Design the small pulley on a 30 kW motor. It drives a 279 mm pulley through nine B-section V-belts, banded in threes, and sets the first step of the machine's speed.

- Ratio 1.8 to 1.85, slower.
- 195 N·m up to 1,470 rpm, then falling; it spins at 3,450 rpm and may reach 3,600.
- Groove spacing 19 mm.
- It mounts on a bought taper bushing for a 48 mm shaft: 79 mm across at the large end, taper 1 in 16 on diameter, 60 mm long, with three M10 screws on a 100 mm circle. The bushing goes in from the pulley's outer face.
- It must come off without a press.
- 40 a year.

A pitch diameter of 152 mm gives 279/152 = 1.84. The rim is 161 mm across and runs at 30 m/s at 3,600 rpm, within the usual 33 m/s for grey iron. So the pulley is turned from cast iron, at this volume from bar.

Nine grooves 19 mm apart, 16.3 mm wide at the rim and 15 mm deep with 34° flanks, make it 180 mm wide. The machine's other pulleys share an angle of 36°, but belt tables give 34° at this diameter. At 36° the grooves would be 2° too wide: the belts would bear on the lower edges of their flanks and wear early. The belts pull with 195/0.076 = 2.6 kN, under 300 N each.

The taper is bored only over the 60 mm that the bushing fills, flush with the outer face. The other 120 mm is opened to 100 mm, which saves weight and leaves 15.5 mm of iron under the grooves. Three M10 threads, 22 mm deep, draw the bushing in. The bushing carries the key, so the pulley needs no keyway.

CAD program (OpenSCAD, mm):

```openscad
// Motor pulley.

$fn = 96;
eps = 0.01;

B = [19, 16.3, 15, 4.5, 11, 9, 180];
groove_angle = 34;  // for B belts at this diameter; the larger pulleys have 36
SF = [48, 79, 60, 122, 100, 10, 40];
motor_pulley = [152, B, SF, 100, 0];
HEX = [[6, 1], [8, 1.25], [10, 1.5], [12, 1.75], [14, 2], [16, 2], [20, 2.5], [24, 3]];  // thread, pitch

pitch = motor_pulley[0];
section = motor_pulley[1];
bushing = motor_pulley[2];
recess = motor_pulley[3];
sunk = motor_pulley[4];

// Blind threads, with the tap drill three pitches deeper.
module tapped(d, deep, circle, count, start, z) {
    pitch = lookup(d, HEX);
    drill = round(10 * (d - pitch)) / 10;
    difference() {
        children();
        for (k = [0 : count - 1])
            rotate(start + k * 360 / count)
                translate([circle / 2, 0, z]) {
                    translate([0, 0, -deep])
                        cylinder(d = d, h = deep + eps);
                    translate([0, 0, -deep - 3 * pitch])
                        cylinder(d = drill, h = deep + 3 * pitch + eps);
                }
    }
}

function rim_r(pitch, section) = pitch / 2 + section[3];

function groove_places(section) =
    [for (k = [0 : section[5] - 1]) section[6] / 2 + (k - (section[5] - 1) / 2) * section[0]];

// A groove, as [height over the rim, z].
function vee(section, z, deep) =
    let (top = section[1] / 2, foot = top - deep * tan(groove_angle / 2))
    [[0, z - top], [-deep, z - foot], [-deep, z + foot], [0, z + top]];

function rim(pitch, section) =
    let (r = rim_r(pitch, section))
    concat(
        [[r, 0]],
        [for (at = groove_places(section)) for (p = vee(section, at, section[2])) [r + p[0], p[1]]],
        [[r, section[6]]]
    );

// The taper is 1 in 16.
function pulley_inside(section, bushing, recess, sunk) =
    let (face = section[6] - sunk, back = face - bushing[2])
    concat(
        [
            [recess / 2, 0],
            [recess / 2, back],
            [(bushing[1] - bushing[2] / 16) / 2, back],
            [bushing[1] / 2, face]
        ],
        sunk > 0 ? [[recess / 2, face], [recess / 2, section[6]]] : []
    );

function reversed(points) = [for (i = [len(points) - 1 : -1 : 0]) points[i]];

module pulley() {
    rotate_extrude($fn = 240)
        polygon(concat(
            rim(pitch, section),
            reversed(pulley_inside(section, bushing, recess, sunk))
        ));
}

tapped(bushing[5], bushing[6] - 18, bushing[4], 3, 60, section[6] - sunk)
    pulley();
```
